Operators set 200 mm wafer pods, up to 4 kg, on this shelf of a load port. Heights are from its top, x from its middle, "out" from the front end's face; all in mm.

- Upright plate behind, face 8.5 out: two 9 mm holes at x ±164, height -20.
- Covers: 357 apart, front 396.5 out.
- Pod's door, 252 x 236: rests at +11, 188 out. Locating holes of 8.3: x ±90 at 118 out, x 0 at 283 out.
- At 188 out: 32 mm latch key at x 0, its motor below on M4 at x ±25; M8 x 1 sensor at x 60.
- Rising slider: 290 wide, up to 39.5 out.
- Rising skirt, 1.5 thick: x ±160, from 77 to 347.5 out.
- Keypad, 240 x 30: sunk by 2, 372 out, lead beneath at x 12.

Someone may lean on the front edge with 300 N. Clean room; 60 a year.

A lean on the front edge turns the deck about its fixing with 300 x 387.5 = 116 N m. So the deck is a 12 mm plate with a rib under each side edge, 12 mm wide and 48 mm deep overall, milled from 6061.

At the back the ribs widen to feet that bear on the upright plate down to 28 mm below the screws. A central lean pulls each M8 with 116 000 / 28 / 2 = 2.1 kN. A plain 12 mm plate would offer 6 mm, and 9.7 kN.

The ribs end 300 mm out. Beyond, a strip 15 mm wide on each side passes the skirt's slot. One alone would see 300 x 96 / 367 = 78 MPa.

That slot is 8 mm wide and leaves the skirt 3 mm or more on each side. It cuts the pod's seat free on three sides, so a beam 48 mm deep behind the seat carries it.

The seat, 11 mm high, and its three 8 mm pins are milled in one with the deck.

The part in CadQuery (millimetres):

```python
"""Port deck. x runs across from its middle, y up from the floor, with the deck's top at 900, and z out from the front end's face."""

import cadquery as cq

SHEET = 1.5
DECK_Z = 900
PORT_PLATE = 8.5
PORT_BODY_W = 360
PORT_NOSE = 398
PORT_WING = 74
POD = (292, 283)
POD_OUT = 188
POD_Z = 925
POD_DOOR = (252, 236)
POD_PINS = ((-90, -70), (90, -70), (0, 95))
POD_KEY = 32
POD_SENSOR_X = 60
TRAY_HALF, TRAY_SHOULDER, TRAY_FRONT = 160, PORT_WING + 3, POD_OUT + POD[1] / 2 + 18
SKIRT_SLOT = 8
DECK_RIB, DECK_RIB_H, DECK_RIB_OUT, DECK_KNEE_OUT = 12, 48, 300, 66  # a rib under each edge of the deck, and the knee at its root
POD_SENSOR = 8


def level(y, x=0, z=0):
    """A workplane at height y of the deck, drawn in (x, z) and extruded down towards the ribs."""
    return cq.Workplane("XZ", origin=(0, y, 0)).center(x, z)


def pad(w, h, r, start, end, z=0):
    return level(end, 0, z).rect(w, h).extrude(end - start).edges("|Y").fillet(r)


def boss(d, start, end, at):
    return level(end).pushPoints(at).circle(d / 2).extrude(end - start)


DECK_SCREWS = [(-328 / 2, DECK_Z - 20), (328 / 2, DECK_Z - 20)]
KEY_DRIVE_SCREWS = [(-50 / 2, POD_OUT), (50 / 2, POD_OUT)]


def make_port_deck():
    """Two ribs carry it, and their knees bear on the port's plate above and below the screws."""
    half = PORT_BODY_W / 2 - SHEET - 0.2
    bottom, under = DECK_Z - DECK_RIB_H, DECK_Z - 12
    deck = pad(2 * half, PORT_NOSE - 2 - PORT_PLATE, 3, bottom, DECK_Z, (PORT_PLATE + PORT_NOSE - 2) / 2)
    deck = deck.cut(pad(2 * (half - DECK_RIB), PORT_NOSE, 11, bottom, under, DECK_KNEE_OUT + PORT_NOSE / 2))
    deck = deck.cut(
        level(under, 0, (DECK_RIB_OUT + PORT_NOSE) / 2).rect(2 * half, PORT_NOSE - DECK_RIB_OUT).extrude(under - bottom)
    )
    deck = deck.cut(pad(298, 90, 9, bottom, DECK_Z))  # for the slider

    side, front = TRAY_HALF - 1, TRAY_FRONT - 1  # the skirt's slot
    middle = (TRAY_SHOULDER + front) / 2
    deck = deck.cut(
        level(DECK_Z)
        .pushPoints([(-side, middle), (side, middle)])
        .slot2D(front - TRAY_SHOULDER + SKIRT_SLOT, SKIRT_SLOT, 90)
        .extrude(DECK_Z - under)
    )
    deck = deck.cut(level(DECK_Z, 0, front).slot2D(2 * side + SKIRT_SLOT, SKIRT_SLOT).extrude(DECK_Z - under))

    deck = deck.union(pad(POD_DOOR[0] - 10, POD_DOOR[1] - 10, 12, DECK_Z, POD_Z - 14, POD_OUT))  # the pod's seat
    deck = deck.union(boss(8, POD_Z - 14, POD_Z - 9, [(x, POD_OUT + z) for x, z in POD_PINS]))
    deck = deck.cut(pad(240.4, 30.4, 4, DECK_Z - 2, DECK_Z, PORT_NOSE - 26))
    deck = deck.cut(cq.Workplane("XY", origin=(0, 0, PORT_PLATE)).pushPoints(DECK_SCREWS).circle(8 / 2).extrude(25))
    deck = deck.cut(boss(POD_KEY + 1, under, POD_Z, [(0, POD_OUT)]))
    deck = deck.cut(boss(4, under, DECK_Z - 1, KEY_DRIVE_SCREWS))
    deck = deck.cut(boss(POD_SENSOR, under, POD_Z, [(POD_SENSOR_X, POD_OUT)]))
    deck = deck.cut(boss(7, under, DECK_Z, [(12, PORT_NOSE - 26)]))  # the keypad's lead
    return deck


result = make_port_deck()
```
